Needed: the output flange of a palletizing robot's tool axis, 400 a year. It carries the gripper and passes compressed air to it while turning.

z runs up from the tool face.
- Tool side: ISO 9409-1-125-6-M10, its 80 mm pilot held in position to 0.03 mm and its 10 mm dowel to 0.02.
- Gearbox carrier at z = 65.5: 50 mm spigot, 4 mm high; nine M8 threads on a 32 mm radius; two 8 mm dowels on 34 mm.
- A fixed ring with a 105 mm bore surrounds it from z = 21.5 upward and feeds air at z = 35 and 51. Rotary seals: O-rings 97.5 x 2.6 under glide rings 3 mm wide.
- The gripper takes the air at two points 6.5 mm from the axis, through a flat face at z = 6.9 that presses on the port seals.
- A 10 mm setting pin passes at 74 mm radius.
- Loads: 110 kg, 900 N m peak, 18 bar.
- The crew must reach the seals without opening the gearbox.

Nearly every surface is round and shares one axis, so the disc is turned, from C45. Steel also suits the M10 threads, which see many gripper changes. They run through the full 20.5 mm of the 180 mm plate, which stays 1 mm clear of the fixed ring. A gripper screw that enters more than 21.5 mm therefore strikes the ring before it clamps: the gripper stays loose and the axis jams. So "M10, max. 20 mm deep" is engraved in the plate's rim, 0.3 mm deep, where it can be read with a gripper in place. Nothing in the disc stops a longer screw, so the crew must keep to it. Blind threads would spare the axis, but they would leave the gripper just as loose and lose 6 mm of their length to the tap's run-out and the drill's cone.

Above the plate a 104.8 mm hub runs inside the ring. Two grooves, 6 mm wide and 2 deep, collect the air at z = 35 and 51. Three seal grooves at 27, 43 and 59 close them off from each other and from outside. From each air groove a 5 mm hole runs inward and meets another that comes up from the tool side.

The nine screws go in from the tool side, their heads sunk below the pilot's floor. The disc therefore comes off with its seals while the gearbox stays shut. In class 12.9 they hold 9 x 29.5 kN x 0.12 x 32 mm = 1.0 kN m by friction, and the two dowels back them up.

CAD program (build123d, mm):

```python
"""Turning disc."""

import math
from collections import namedtuple
from build123d import *

TOOL_DROP = 251.5
LEAD_IN = 0.5
DRILL_POINT = 140
REAM_STOCK, REAM_SHORT = 0.3, 0.6  # a reamer takes this off the diameter, and stops this short of the drill's cone
PITCH = {4: 0.7, 5: 0.8, 6: 1, 8: 1.25, 10: 1.5, 12: 1.75, 16: 2, 24: 3}
CLEARANCE = {4: 4.5, 6: 6.6, 8: 9, 10: 11, 12: 13.5, 16: 17.5, 24: 26}
SETTING_PIN = (10, 15)  # diameter, depth: with an axis at zero, two reamed holes stand in line and take this pin
Reducer = namedtuple("Reducer", "nose spigot plate_d bore case flange stack gears pins crank ball bolts pillars ring_z")
WRIST_GEAR = Reducer((102, 6), (50, 4), 120, 20, (160, 6, 60), (190, 6, 29), (22, 9, 12, 10), (1, 30, 42),
                     (40, 68, 5, 1), (14, 20), 6, (87.5, 12, 6), (40, 11, 16, 8), 40)
CRANK_ANGLES, PILLAR_ANGLES = (90, 210, 330), (30, 150, 270)
PILOT_ROOM = 0.5
DISC_BOLT_R, DISC_BOLT_SINK, DISC_DOWEL_R, SMALL_DOWEL = 32, (14, 11), 34, (8, 16)
WRIST_GEAR_Y = -186
DOWEL_OUT = 6
DISC_D, DISC_T, DISC_HUB_D, DISC_SETTING = 180, 20.5, 104.8, (74, 105)  # the last: radius, angle
DISC_H = TOOL_DROP + WRIST_GEAR_Y
TOOL_BOLTS, TOOL_PILOT, TOOL_DOWEL = (62.5, 6, 10), (80, 6), (10, 20, 30)  # ISO 9409-1-125-6-M10
AIR_ZS = (35, 51)
AIR_SEAL_ZS = (27, 43, 59)
AIR_D = 5
AIR_GROOVE = (6, 2)
AIR_SEAL = (97.5, 2.6)
AIR_SEAL_GROOVE = 3.2
AIR_PORT_R, PORT_SEAL, PORT_SEAL_SINK = 6.5, (6, 2), 1.4  # two face seals pass the air on to the claw
JUMPER_ANGLE = 60
MARK, MARK_SIZE, MARK_DEPTH = "M10, max. 20 mm deep", 6, 0.3  # a gripper screw that enters over 21.5 strikes the fixed ring


def polar(radius, angle):
    return radius * math.cos(math.radians(angle)), radius * math.sin(math.radians(angle))


def bolt_circle(radius, count, start=0):
    return [polar(radius, start + 360 * k / count) for k in range(count)]


def turned(profile, rounds=()):
    """A body of revolution about Z through (diameter, z), with a fillet at each (diameter, z, radius)."""
    with BuildPart() as body:
        with BuildSketch(Plane.XZ) as section:
            with BuildLine():
                Polyline(*[(d / 2, z) for d, z in profile], close=True)
            make_face()
            for d, z, radius in rounds:
                fillet(section.vertices().sort_by_distance((d / 2, z, 0))[0], radius)
        revolve(axis=Axis.Z)
    return body.part


def ring(bore, outside, z0, z1):
    return turned([(bore, z0), (outside, z0), (outside, z1), (bore, z1)])


def shaft_profile(start, steps, edge=LEAD_IN):
    """The outline of (diameter, up to z) steps from z = start, each standing corner chamfered."""
    points, sizes = [], [0, *[d for d, _ in steps], 0]
    for k, (d, end) in enumerate(steps):
        points += [(d - 2 * edge, start), (d, start + edge)] if d - sizes[k] > 2 * edge else [(d, start)]
        points += [(d, end - edge), (d - 2 * edge, end)] if d - sizes[k + 2] > 2 * edge else [(d, end)]
        start = end
    return points


def shaft(start, steps, bore=0, rounds=()):
    return turned([(bore, start), *shaft_profile(start, steps), (bore, steps[-1][1])], rounds)


Cut = namedtuple("Cut", "kind name plane spots d depth cored pitch through", defaults=(0, 0, False))
CENTRE = [(0, 0)]


def bored(name, plane, d, depth, cored=0, spots=CENTRE):
    return Cut("bore", name, plane, spots, d, depth, cored)


def seat(name, plane, d, depth, cored=0):
    """An H7 bore with a lead-in."""
    return Cut("seat", name, plane, CENTRE, d, depth, cored)


def drilled(name, plane, d, depth, spots=CENTRE):
    return Cut("drill", name, plane, spots, d, depth)


def reamed(name, plane, d, depth, spots=CENTRE):
    return Cut("ream", name, plane, spots, d, depth)


def tapped(name, plane, d, depth, spots=CENTRE, pitch=None, through=False, cored=0):
    return Cut("tap", name, plane, spots, d, depth, cored, pitch or PITCH[d], through)


def setting_hole(plane, depth=SETTING_PIN[1]):
    return reamed("setting pin", plane, SETTING_PIN[0], depth)


def drill_tip(d):
    return d / 2 / math.tan(math.radians(DRILL_POINT / 2))


def core_drill(cut):
    """Diameter and depth of the hole that is tapped or reamed."""
    if cut.kind == "ream":
        return round(cut.d - REAM_STOCK, 1), cut.depth + REAM_SHORT
    return round(cut.d - cut.pitch + 0.01, 1), cut.depth + (0 if cut.through else 3 * cut.pitch)


def cut_profile(cut):
    d, depth = cut.d, cut.depth
    if cut.kind == "face":
        return [(0, depth + 1), (d, depth + 1), (d, 0), (0, 0)]
    if cut.kind == "journal":
        return [(d, 1), (cut.cored, 1), (cut.cored, -depth), (d, -depth)]
    if cut.kind == "countersink":
        return [(0, 0), (d, 0), (cut.cored, (cut.cored - d) / 2), (cut.cored, -depth), (0, -depth)]
    if cut.kind == "seat":
        return [(0, 0), (d + 2 * LEAD_IN, 0), (d, -LEAD_IN), (d, -depth), (0, -depth)]
    if cut.kind in ("tap", "ream") and not cut.through:
        core, deep = core_drill(cut)
        return [(0, 0), (d, 0), (d, -depth), (core, -depth), (core, -deep), (0, -deep - drill_tip(core))]
    return [(0, 0), (d, 0), (d, -depth), (0, -depth - drill_tip(d) * (cut.kind == "drill"))]


def machine(cuts):
    """Takes the cuts out of the part that is being built."""
    tools = [turned(cut_profile(cut)) for cut in cuts]
    if tools:
        add([cut.plane.location * Pos(spot) * tool for cut, tool in zip(cuts, tools) for spot in cut.spots], mode=Mode.SUBTRACT)


def level(z, x=0, y=0, up=1):
    """A plane square to Z that faces up (1) or down (-1)."""
    return Plane((x, y, z), x_dir=(1, 0, 0), z_dir=(0, 0, up))


def flank(x, y=0, z=0, side=None):
    """An upright plane square to X that faces away from the middle; its own y is up."""
    side = side or math.copysign(1, x)
    return Plane((x, y, z), x_dir=(0, side, 0), z_dir=(side, 0, 0))


def radial(radius, angle, z):
    return Plane(Rot(0, 0, angle) * flank(radius, 0, z).location)


TOOL_SCREWS, TOOL_DOWEL_AT = bolt_circle(*TOOL_BOLTS[:2]), polar(TOOL_BOLTS[0], TOOL_DOWEL[2])
DISC_SCREWS = [polar(DISC_BOLT_R, angle + side) for angle in PILLAR_ANGLES for side in (-30, 0, 30)]
DISC_DOWELS = [polar(DISC_DOWEL_R, angle) for angle in CRANK_ANGLES[1:]]
AIR_PORTS, PILOT_FLOOR = bolt_circle(AIR_PORT_R, 2, JUMPER_ANGLE), level(TOOL_PILOT[1] + 1, up=-1)  # closing, opening


def from_below(spots):
    return [(x, -y) for x, y in spots]


DISC_STEPS = [(DISC_D, DISC_T), (DISC_HUB_D, DISC_H)]
DISC_GROOVES = [(z, AIR_GROOVE[0], DISC_HUB_D - 2 * AIR_GROOVE[1]) for z in AIR_ZS] + [(z, AIR_SEAL_GROOVE, AIR_SEAL[0]) for z in AIR_SEAL_ZS]
DISC_BORES = [seat("tool pilot", level(0, up=-1), TOOL_PILOT[0], PILOT_FLOOR.origin.Z),
              seat("carrier pilot", level(DISC_H), WRIST_GEAR.spigot[0], WRIST_GEAR.spigot[1] + PILOT_ROOM)]
DISC_HOLES = [tapped("tool screws", level(0, up=-1), TOOL_BOLTS[2], DISC_T + 1, TOOL_SCREWS, through=True),
              reamed("dowel", level(0, *TOOL_DOWEL_AT, -1), TOOL_DOWEL[0], TOOL_DOWEL[1] - DOWEL_OUT + 1),
              setting_hole(level(0, *polar(*DISC_SETTING), -1), DISC_T + 1),
              drilled("carrier screws", PILOT_FLOOR, CLEARANCE[8], DISC_H - TOOL_PILOT[1], from_below(DISC_SCREWS)),
              reamed("carrier dowels", level(DISC_H), SMALL_DOWEL[0], DISC_H - TOOL_PILOT[1], DISC_DOWELS),
              *[cut for (x, y), z in zip(AIR_PORTS, AIR_ZS) for cut in (
                  drilled("air way", radial(DISC_HUB_D / 2, 90, z), AIR_D, DISC_HUB_D / 2 - y + 1, [(-x, 0)]),
                  drilled("air port", PILOT_FLOOR, AIR_D, z - TOOL_PILOT[1], [(x, -y)]))]]
DISC_SINKS = [bored("carrier screw heads", PILOT_FLOOR, *DISC_BOLT_SINK, CLEARANCE[8], from_below(DISC_SCREWS)),
              bored("port seals", PILOT_FLOOR, PORT_SEAL[0] + 2 * PORT_SEAL[1], PORT_SEAL_SINK, AIR_D, from_below(AIR_PORTS))]


def grooves(sizes, over_d):
    """Takes (z, width, floor diameter) grooves out of the part that is being built."""
    add([ring(d, over_d + 1, z - width / 2, z + width / 2) for z, width, d in sizes], mode=Mode.SUBTRACT)


def engrave(words, size, depth, over_d, z):
    """Sinks words into the rim of the part that is being built, on its +X side."""
    with BuildPart(mode=Mode.PRIVATE) as letters:
        with BuildSketch(flank(over_d / 2 + 1, 0, z)):
            Text(words, size)
        extrude(amount=-over_d / 8)
        add(ring(0, over_d - 2 * depth, z - size, z + size), mode=Mode.SUBTRACT)
    add(letters.part, mode=Mode.SUBTRACT)


with BuildPart() as piece:
    add(shaft(0, DISC_STEPS))
    grooves(DISC_GROOVES, DISC_HUB_D)
    machine(DISC_BORES + DISC_HOLES + DISC_SINKS)
    engrave(MARK, MARK_SIZE, MARK_DEPTH, DISC_D, DISC_T / 2)

result = piece.part
```
